- Finished pairs, each an M5 nut on a headless screw 5 mm in diameter and 25 mm long, slide down a folded steel chute into a bin. A pair weighs about 4.5 g. The chute needs a lining on which they don't stick.
- The chute is 390 mm long and falls at 21°. Its section is a shallow vee, with flanks that rise at 25.6° and 17.1° from the crease.
- Between their bends the flanks are flat over 24.7 mm and 37.4 mm. The bends have an inside radius of 1.5 mm.
- Each flank gets one liner, and the same part must suit both.
- Pairs arrive dry, at 450 an hour over two shifts, in an indoor workshop.
- 120 chutes a year, so 240 liners.

At 21° a pair in the crease, pressed on by both flanks, slides only if friction stays below tan 21° × cos 21.4° = 0.36. Dry steel on steel can reach 0.4, so a bare chute could hold pairs back. On UHMW-PE, steel should start to slide at about 11°, an estimate to be tested.

- **Form:** a plain strip, 390 × 22 × 0.5 mm, cut from self-adhesive film. It needs no holes, and puts no screw heads in the pairs' way.
- **Width:** the narrower flank decides it. 22 mm fits its 24.7 mm flat and stays clear of both bends, where film would lift. The wider flank stays bare near its top, since the pairs run down to the crease.
- **Crease:** the two liners leave a gap of about 2.3 mm between their upper edges. A 5 mm screw bridges it and stays about 0.5 mm off the steel.
- **Length:** the strip runs the chute's full length, so no joint or edge lies across the way for a nut's corner to catch.

The part in build123d (millimetres):

```python
"""Chute liner. Self-adhesive slide tape: dry steel should run on it from about 11 degrees on, which is still to be tested."""

from build123d import *

def about(middle, size):
    return middle - size / 2, middle + size / 2


def mid(span):
    return sum(span) / 2


CHUTE_L = 390
LINER_SPAN, LINER_T = (2, 24), 0.5  # up each flank of the vee, on a scale where its flat begins at 1.2, at the end of the crease's bend


def block(xs, ys, zs, mode=Mode.ADD):
    with Locations((mid(xs), mid(ys), mid(zs))):
        Box(*(abs(b - a) for a, b in (xs, ys, zs)), mode=mode)


with BuildPart() as part:
    block(LINER_SPAN, about(0, CHUTE_L), (0, LINER_T))

result = part.part
```
